If a pump's shaft seal drips, the water must not creep along the 24 mm shaft into the motor bearing. Between seal and bearing the shaft crosses a drained chamber 25 mm long and 125 mm across, through a 33 mm hole in each end wall, with the bearing's lip seal 4 mm into the rear one; the part sits in this chamber on the shaft, which turns at 2,850 rpm. It has to go in through a window of 60 x 14 mm in the chamber's underside and be held there while the shaft, 12 mm at its tip, is pushed through; the drips may be at 85 °C, and the yearly need is 4,000.

The job is to break the water's path along the shaft, and a flat disc that turns with the shaft does that. It is cut from 3 mm NBR sheet with a steel-rule die, since a plain ring needs no mould.

The 23 mm bore stretches by 1 mm, about 4%, on the 24 mm shaft. That grip drives the disc and keeps it in place, with no groove or clip, and it closes the path under the ring.

The outside is 46 mm, so the disc stands 6.5 mm beyond the edge of the 33 mm holes and drips can't pass straight from one to the other. At that size the rim moves at π x 0.046 x 2,850 / 60 = 6.9 m/s, which flings the water to the chamber wall. The disc also passes edge first through the 60 x 14 mm window with room for a fork to hold it.

CAD program (build123d, mm):

```python
"""Slinger."""

from build123d import *

SLINGER_BORE = 23
SLINGER_D = 46
SLINGER_T = 3


def outline(points, plane=Plane.XY):
    """A polygon; a third number rounds that corner."""
    with BuildSketch(plane) as sketch:
        with BuildLine():
            Polyline([p[:2] for p in points], close=True)
        make_face()
        for u, v, radius in (p for p in points if len(p) == 3):
            fillet(sketch.vertices().sort_by_distance((u, v, 0))[0], radius)
    return sketch.sketch


def turn(points, mode=Mode.ADD, plane=Plane.XY):
    """Revolves (station, radius) points about the plane's first axis."""
    return revolve(outline(points, plane), Axis(plane.origin, plane.x_dir), mode=mode)


def make_round(points):
    with BuildPart() as part:
        turn(points, plane=Plane.ZX)
    return part.part


bore = SLINGER_BORE
outside = SLINGER_D
width = SLINGER_T

result = make_round([(0, bore / 2), (0, outside / 2), (width, outside / 2), (width, bore / 2)])
```
